This is the fixed upper half of the straight part of an aeroplane's nose, between the body and a lift-off battery hatch. It covers cables and must leave room for a hand. Keep it light. We need 30 a year.

Datum: the parting plane with the lower half, the centreline, and the body's front face. The hatch begins 135 mm ahead and has the same outline there: 270 mm wide, 75 mm high, top corners of 16 mm radius. Two 3 x 16 mm dowels stand half in each nose half, 131 mm out and 12 mm ahead.

On the right side a flat access hatch covers an opening from 24 to 114 mm ahead, up to 33 mm high. Its two upper 8 x 3 mm magnets project inward at 15 and 123 mm ahead, 35 mm high, and each meets a like magnet in your part.

The outside is settled by the hatch and body, so the work is in the hollow. Foam is routed from a block: first the outside, then, turned over on its flat top, the inside. The channel is open at both ends for cables and hands.

A solid piece would be 2.7 litres, about 0.4 kg in 150 kg/m³ foam. The hollow goes up in three steps, 33, 52 and 66 mm deep, and gets narrower each time. This leaves side walls of 8, 9 and 14 mm and a 9 mm roof. The last step keeps nearly 9 mm under the rounded shoulder; carried up at the lowest width, the hollow would leave about 5 mm there.

The 8 mm wall centres the 3.1 mm dowel holes. The magnet holes are 8.1 mm wide and 6 mm deep, enough for both magnets, so the hatch's own enters as a peg. At the front the walls thicken to 19 mm.

The model, in CadQuery:

```python
"""Upper nose. x runs to the left from the centreline, y aft, z up from the parting plane; the body's front face lies at y = -50."""

import cadquery as cq

GLUE = 0.1  # gap for the glue
BODY_X = 135
BODY_FRONT = -50
MAGNET = (8, 3)
MAGNET_HOLE = 8.1
NOSE_Y, NOSE_PARTING = -185, 132
NOSE_HIGH, NOSE_CORNER = 75, 16
NOSE_ROOMS = ((33, 127), (52, 126), (66, 121))  # depth from the parting, half-width
NOSE_LEDGE = (-179, 116)
DOWEL, DOWEL_AT = (3, 16), (131, -62)
HATCH = (-182, -56, 68, 176)
HATCH_LAP = 18


def nose_room(deep, half):
    """One step of the hollow, open at the front and the back."""
    ledge_y, ledge_x = NOSE_LEDGE
    side = [
        (half, BODY_FRONT + 30),
        (half, ledge_y + 12),
        (ledge_x, ledge_y),
        (ledge_x, NOSE_Y - 30),
    ]
    return (
        cq.Workplane("XY")
        .polyline(side + [(-x, y) for x, y in reversed(side)])
        .close()
        .extrude(deep)
        .edges("|Z")
        .fillet(12)
    )


# The straight part
nose = (
    cq.Workplane("XZ", origin=(0, NOSE_Y, 0))
    .rect(2 * BODY_X, 2 * NOSE_HIGH)
    .extrude(NOSE_Y - BODY_FRONT)
    .intersect(
        cq.Workplane("XY")
        .box(4 * BODY_X, 4 * BODY_X, 2 * NOSE_HIGH, centered=(True, True, False))
    )
    .edges("|Y and >Z")
    .fillet(NOSE_CORNER)
)

# Hollows the piece in steps
for deep, half in NOSE_ROOMS:
    nose = nose.cut(nose_room(deep, half))

# Half of the side hatch's opening
hatch_y0, hatch_y1 = HATCH[0] + HATCH_LAP, HATCH[1] - HATCH_LAP
nose = nose.cut(
    cq.Workplane("XY", origin=(-BODY_X - 1, hatch_y0, 0))
    .box(21, hatch_y1 - hatch_y0, NOSE_ROOMS[0][0], centered=False)
)

# Holes for the dowels
nose = nose.cut(
    cq.Workplane("XY")
    .pushPoints([(side * DOWEL_AT[0], DOWEL_AT[1]) for side in (-1, 1)])
    .circle((DOWEL[0] + GLUE) / 2)
    .extrude(DOWEL[1] / 2 + 1)
)

# Holes for the hatch's upper magnets
magnet_z = HATCH[3] - HATCH_LAP / 2 - NOSE_PARTING
nose = nose.cut(
    cq.Workplane("YZ", origin=(-BODY_X, 0, 0))
    .pushPoints([(HATCH[0] + HATCH_LAP / 2, magnet_z), (HATCH[1] - HATCH_LAP / 2, magnet_z)])
    .circle(MAGNET_HOLE / 2)
    .extrude(2 * MAGNET[1])
)

result = nose
```
